One stator tooth needs a rear end cap that also makes its electrical connection: it carries the pins for the wire's two ends and holds up a circuit board.

Measure from the stack's end face and the motor axis. Tooth: 4.6 mm wide, radius 18.7 to 24.5, with a 7.6 mm shoe inside it and a 1 mm notch in the back at radius 26.5. The last sheet has two 1.2 mm dimples, 0.25 mm high, at radii 20.5 and 23.5. Pins: 0.5 mm square, 6 mm long, at radius 25.45 and 2.6 mm to either side. The 0.4 mm wire makes two turns round each before soldering. Board: underside 5.8 mm above the stack, 1.2 mm thick, with a 1.3 mm hole at radius 25.5.

The winding piles up 3.7 mm on the cap, and wire strain must stay under 30%. Class B heat. Twelve a motor, 1.2 million a year.

I mould it in glass-filled PBT, which stands soldering close by and can be staked with heat.

The 1.5 mm bridge has edges of R0.5, where 0.4 mm wire strains by 29%. Cheeks 5.3 mm high hold the winding. Legs beside the shoe and a stud in the notch keep the cap in place, and two shallow pockets clear the dimples.

Behind the outer cheek a block, 4.4 mm high, holds the pins. They are 0.7 mm over the corners and cut their own way into 0.62 mm holes, 2.8 mm deep. That leaves them 0.6 mm above the board for solder. The cheek is notched at each pin to let the wire out, and its turns, 0.8 mm high, end 0.6 mm under the board.

A boss between the pins carries the board at 5.8 mm. Its 1 mm peg passes through the hole and is heat-staked to a 1.8 mm head, so no screws are needed. The model shows it staked. The mould must make the peg straight, for the head would not pass the hole, and let it stand 1.62 mm above the board, which just fills a head 0.5 mm high.

The model, in CadQuery:

```python
"""Rear insulator. Its peg is drawn as heat-staked over the connection board; it is moulded straight."""

import cadquery as cq

LEAD_IN = 0.3
TOOTH_W, SHOE_W, SHOE_AT, YOKE_AT = 4.6, 7.6, 18.7, 24.5
DIMPLES = [(20.5, 0), (23.5, 0)]
DIMPLE_D = 1.2
DIMPLE_H = 0.25
BACK_NOTCH_AT, BACK_NOTCH_W = 26.5, 1  # takes a stud of each insulator
LUG_AT = 26.2
LUG_D = 1.9
LUG_H = 3
CAP_T, CHEEK_T, CHEEK_H, INNER_CHEEK_W, OUTER_CHEEK_W, LEG_L = 1.5, 0.85, 5.3, 9.2, 12, 2
CAP_R = 0.5  # the wire is wound over these edges
TERMINAL_AT = (25.45, 2.6)
TERMINAL_D, TERMINAL_SEAT = 0.7, 0.62  # over the corners of the square pin, which cut their own way into the round seat
BLOCK_W = 7.2
BLOCK_T = 1.9
BLOCK_H = 4.4
TERMINAL_DEPTH = 2.8
PEG_AT = 25.5
PEG_D = 1
PEG_BOSS_D = 1.8
PEG_BOSS_H = 5.8
PEG_HEAD_D = 1.8
PEG_HEAD_H = 0.5
WIRE_D = 0.4
RING_BOARD_T = 1.2

TERMINALS = [(TERMINAL_AT[0], side * TERMINAL_AT[1]) for side in (-1, 1)]


def cheeks_plan(z):
    """Plan of the two "cheeks" of an insulator, at height z."""
    return (
        cq.Workplane("XY", origin=(0, 0, z))
        .moveTo(SHOE_AT - CHEEK_T / 2, 0)
        .rect(CHEEK_T, INNER_CHEEK_W)
        .moveTo(YOKE_AT + CHEEK_T / 2, 0)
        .rect(CHEEK_T, OUTER_CHEEK_W)
    )


def make_front_insulator():
    """An end cap of the tooth: z = 0 lies on the stack, two legs straddle the shoe, and a stud enters the notch in its back."""
    lug = (
        cq.Workplane("XY")
        .moveTo(YOKE_AT + CHEEK_T / 2, -LUG_D / 2)
        .lineTo(LUG_AT, -LUG_D / 2)
        .threePointArc((LUG_AT + LUG_D / 2, 0), (LUG_AT, LUG_D / 2))
        .lineTo(YOKE_AT + CHEEK_T / 2, LUG_D / 2)
        .close()
        .extrude(LUG_H, taper=0.5)
        .faces(">Z")
        .edges()
        .chamfer(LEAD_IN)
    )
    tooth = (
        cq.Workplane("XY")
        .moveTo((SHOE_AT + YOKE_AT) / 2, 0)
        .rect(YOKE_AT - SHOE_AT, TOOTH_W)
        .extrude(CAP_T)
    )
    cap = (
        cheeks_plan(0)
        .extrude(CAP_T)
        .union(tooth)
        .union(lug)
        .edges("|X")
        .edges(cq.selectors.BoxSelector((SHOE_AT, -TOOTH_W, CAP_T - 0.01), (YOKE_AT, TOOTH_W, CAP_T + 0.01)))
        .fillet(CAP_R)
    )
    cheeks = cheeks_plan(CAP_T).extrude(CHEEK_H - CAP_T, taper=0.5)
    leg_y = (INNER_CHEEK_W + SHOE_W) / 4
    legs = (
        cq.Workplane("XY")
        .pushPoints([(SHOE_AT - CHEEK_T / 2, -leg_y), (SHOE_AT - CHEEK_T / 2, leg_y)])
        .rect(CHEEK_T, (INNER_CHEEK_W - SHOE_W) / 2)
        .extrude(LEG_L, taper=0.5)
        .mirror("XY")
    )
    stud = cq.Workplane(
        obj=cq.Solid.makeCone(
            BACK_NOTCH_W / 2 - 0.08, BACK_NOTCH_W / 2 - 0.02, LEG_L, cq.Vector(BACK_NOTCH_AT, 0, -LEG_L)
        )
    )
    return cap.union(cheeks).union(legs).union(stud)


def insulator_with_peg(length):
    """The end cap with a block for two terminal pins, a notch in the cheek for each end of the wire, and a boss for the board."""
    block = (
        cq.Workplane("XY")
        .moveTo(YOKE_AT + BLOCK_T / 2 + 0.1, 0)
        .rect(BLOCK_T - 0.2, BLOCK_W)
        .extrude(BLOCK_H, taper=0.5)
    )
    notches = (
        cq.Workplane("XY", origin=(0, 0, BLOCK_H))
        .pushPoints(TERMINALS)
        .rect(2 * BLOCK_T, TERMINAL_D + 2 * WIRE_D + 0.2)
        .extrude(CHEEK_H - BLOCK_H)
    )
    boss = cq.Workplane(
        obj=cq.Solid.makeCone(
            PEG_BOSS_D / 2 - 0.05, PEG_BOSS_D / 2 - 0.1, PEG_BOSS_H - LUG_H, cq.Vector(PEG_AT, 0, LUG_H)
        )
    )
    peg = (
        cq.Workplane("XY", origin=(PEG_AT, 0, LUG_H))
        .circle(PEG_D / 2)
        .extrude(PEG_BOSS_H - LUG_H + length)
    )
    seats = (
        cq.Workplane("XY", origin=(0, 0, BLOCK_H - TERMINAL_DEPTH))
        .pushPoints(TERMINALS)
        .circle(TERMINAL_SEAT / 2)
        .extrude(TERMINAL_DEPTH)
    )
    # clear of the last sheet's dimples
    dimples = cq.Workplane("XY").pushPoints(DIMPLES).circle(DIMPLE_D / 2 + 0.2).extrude(DIMPLE_H + 0.15)
    return (
        make_front_insulator()
        .union(block)
        .cut(notches)
        .union(boss)
        .union(peg)
        .cut(seats)
        .cut(dimples)
    )


head = (
    cq.Workplane("XY", origin=(PEG_AT, 0, PEG_BOSS_H + RING_BOARD_T))
    .circle(PEG_HEAD_D / 2)
    .extrude(PEG_HEAD_H)
)

result = insulator_with_peg(RING_BOARD_T).union(head)
```
